- Quantity: 40,000 a year.
- Job: a finger-tight screw that closes a ferrule on a tube and presses it on a port's floor. Heights below are from the nut's tip.
- Port: 1/4-28 UNF, floor 8.5 mm down, tapped to 7.1 mm.
- Ferrules stand on that floor, 3.8 or 4.2 mm high. Their noses are 50° cones, 3.8 or 3.7 mm across at the tip and 4.5 mm at the foot. The tip must close first.
- Tube: up to 3.175 mm, straight through.
- Finger sleeve, pressed on from the head: from 9.8 to 17.8 mm; hexagonal bore, 6.3 mm over its two gripping flats; 90° countersink, 7.5 mm wide, at each end; a snap bead 0.35 mm high and 1.6 mm wide at mid-length.
- Load: 300 N mm, about 240 N of thrust.
- Steam at 121 °C, solvent vapour.

The tip sets the material. A cone wide enough for the ferrules leaves about 0.4 mm of wall under the thread root, so I use glass-filled PPS, which is stiff and bears steam and solvents.

The cone is 60° included, blunter than the 50° noses, so it meets each nose at its tip. Its mouth is 4.5 mm. Behind it the bore opens from 3.3 to 3.7 mm at the head, which passes the tube and lets the core pin out.

The thread is 9.3 mm long, more than the port takes. Above it, a 6.4 mm hexagon gives the sleeve 0.1 mm of press. The hexagon starts from a small round shoulder that stops the sleeve's countersink, and a 5.7 mm ring groove at 13.8 mm takes the bead.

The mould splits along the axis through two hexagon corners, so the outside thread needs no unscrewing. Two pins form the bore and the cone. The thin tip needs an over-torque test.

CAD program (OpenSCAD, mm):

```openscad
// Nut.

$fn = 96;

UNF_D = 6.35;
TUBE_HOLE_D = 3.3;  // passes 1/8 in tube
NUT_L = 22;
NUT_THREAD_L = 9.3;
NUT_TIP_CHAMFER = 0.5;
HEX_AF = 6.4;
HEX_CORNER_D = 7.2;
HEX_CHAMFER = 0.6;
NUT_BORE_D = 3.7;  // at the head
CONE_D = 4.5;  // closes the ferrule's nose on the tube, well inside the thread's root
CONE_ANGLE = 60;
NOTCH_D = 5.7;  // a ring groove round the hexagon takes the sleeve's bead
NOTCH_W = 1.6;
CONE_SLOPE = tan(CONE_ANGLE / 2);
CONE_L = (CONE_D - TUBE_HOLE_D) / 2 / CONE_SLOPE;
SLEEVE_L = 8;
SLEEVE_Z = 9.8;  // from the nut's tip
SLEEVE_MIDDLE = SLEEVE_Z + SLEEVE_L / 2;
SLEEVE_MOUTH_D = 7.5;  // a countersink at each end leads the nut in and seats on its shoulder

// The hexagon's flats run out in a round shoulder, on which the sleeve's countersink stops
seat_r = SLEEVE_Z + SLEEVE_MOUTH_D / 2;

module flats() {
    cylinder(h = NUT_L, r = HEX_AF / 2 / cos(30), $fn = 6);
    cylinder(h = seat_r, r1 = seat_r, r2 = 0);
}

module section() {
    difference() {
        polygon([
            [CONE_D / 2, 0],
            [UNF_D / 2 - NUT_TIP_CHAMFER, 0],
            [UNF_D / 2, NUT_TIP_CHAMFER],
            [UNF_D / 2, NUT_THREAD_L],
            [HEX_CORNER_D / 2, SLEEVE_Z],
            [HEX_CORNER_D / 2, NUT_L - HEX_CHAMFER],
            [HEX_CORNER_D / 2 - HEX_CHAMFER, NUT_L],
            [NUT_BORE_D / 2, NUT_L],
            [TUBE_HOLE_D / 2, CONE_L]
        ]);
        translate([NOTCH_D / 2, SLEEVE_MIDDLE - NOTCH_W / 2])
            square([HEX_CORNER_D, NOTCH_W]);
    }
}

module nut() {
    intersection() {
        rotate_extrude() section();
        flats();
    }
}

nut();
```
